We need the member that carries the road wheels on one side of a 950 kg tracked machine, 400 a year. Datum: ground, rear idler axis, track centre plane.

- Four 32 mm wheel axles, 101 high, at 195, 465, 735 and 1,005 ahead. They reach from the wheels to 116 inboard.
- Two 60 mm square cross members, undersides 150 high, centred 400 and 900 ahead, ending 60 inboard.
- Track tensioner housing, 50 wide, underside 150 high, centred 85 inboard, from 62 to 230 ahead.

Stay between the lower track strand (inner face 36 high) and the cross members, and clear of the wheels, which reach 55 inboard. One wheel may take the side's whole 4.7 kN. The idler pulls the tensioner forward with 13 kN, 175 high on the track centre plane. It lives in mud.

The idler pull governs. It acts 85 mm outboard and 65 mm above the beam's centre, so the beam bends both ways, and a closed tube also resists the wheels' twist.

I take 80 × 50 × 4 tube in S235, 930 mm long, standing upright under the cross members. Behind the first cross member the pull gives 71 MPa sideways, 41 MPa upright and 13 MPa direct. The rear wheel carrying 4.7 kN at 205 mm adds at most 47 MPa. The total of 172 MPa stays below the 235 MPa yield.

The tube fills 70 to 150 mm of height, 34 mm above the strand, and its outer face is 5 mm from the wheels.

The sawn stock has only four holes, 32.2 mm, drilled through both walls 9 mm below the centre line. Each axle is then held at two walls 50 mm apart and stands 6 mm proud inside for its weld. Drilling in a jig keeps the axles parallel.

Through open ends mud would pack in and rust the 4 mm walls from inside, so each end has a 4 mm plate, 76 × 46 mm, welded on all round. The beam is then 938 mm long. The plates stand 2 mm inside the tube's outline, which keeps their welds below the tensioner housing. They go on before it, while the axle holes still let the hot air out. Once the axles are welded in, and before the wheels go on, a 3 mm bead of polyurethane sealant closes the 0.1 mm gap round each at the outer wall, or water would seep in there and lie below the holes. The bead stays 2 mm clear of the wheels.

CAD program (CadQuery, mm):

```python
"""Track beam.

y counts ahead from the rear idler axis. x = 0 and z = 0 lie on the tube's centre line, 85 inboard of the track centre plane and 110 above the ground.
"""

import cadquery as cq

CARCASS = 20
LUG_H = 16
WHEEL_YS = (195, 465, 735, 1005)
WHEEL_R = 65
WHEEL_Z = LUG_H + CARCASS + WHEEL_R
STUB_D = 32
BEAM_W = 50
BEAM_H = 80
BEAM_Y0 = 135
BEAM_Y1 = 1065
BEAM_Z = 110
TUBE_T = 4
TUBE_R = 6
END_T = 4
END_STEP = 2  # from the tube's outline in to the end plate's, for the weld


def bar(width, height, radius, y0, y1):
    """A bar along y with rounded corners."""
    return (
        cq.Workplane("XZ", origin=(0, y1, 0))
        .rect(width, height)
        .extrude(y1 - y0)
        .edges("|Y")
        .fillet(radius)
    )


piece = bar(BEAM_W, BEAM_H, TUBE_R, BEAM_Y0, BEAM_Y1).cut(
    bar(BEAM_W - 2 * TUBE_T, BEAM_H - 2 * TUBE_T, TUBE_R - TUBE_T, BEAM_Y0, BEAM_Y1)
)

for y in (BEAM_Y0, BEAM_Y1 + END_T):  # end plates, which keep the mud out
    piece = piece.union(bar(BEAM_W - 2 * END_STEP, BEAM_H - 2 * END_STEP, TUBE_R - END_STEP, y - END_T, y))

# axles are welded at the inner wall, then sealed at the outer one
axle_holes = (
    cq.Workplane("YZ", origin=(-BEAM_W / 2, 0, 0))
    .pushPoints([(y, WHEEL_Z - BEAM_Z) for y in WHEEL_YS])
    .circle((STUB_D + 0.2) / 2)
    .extrude(BEAM_W)
)

result = piece.cut(axle_holes)
```
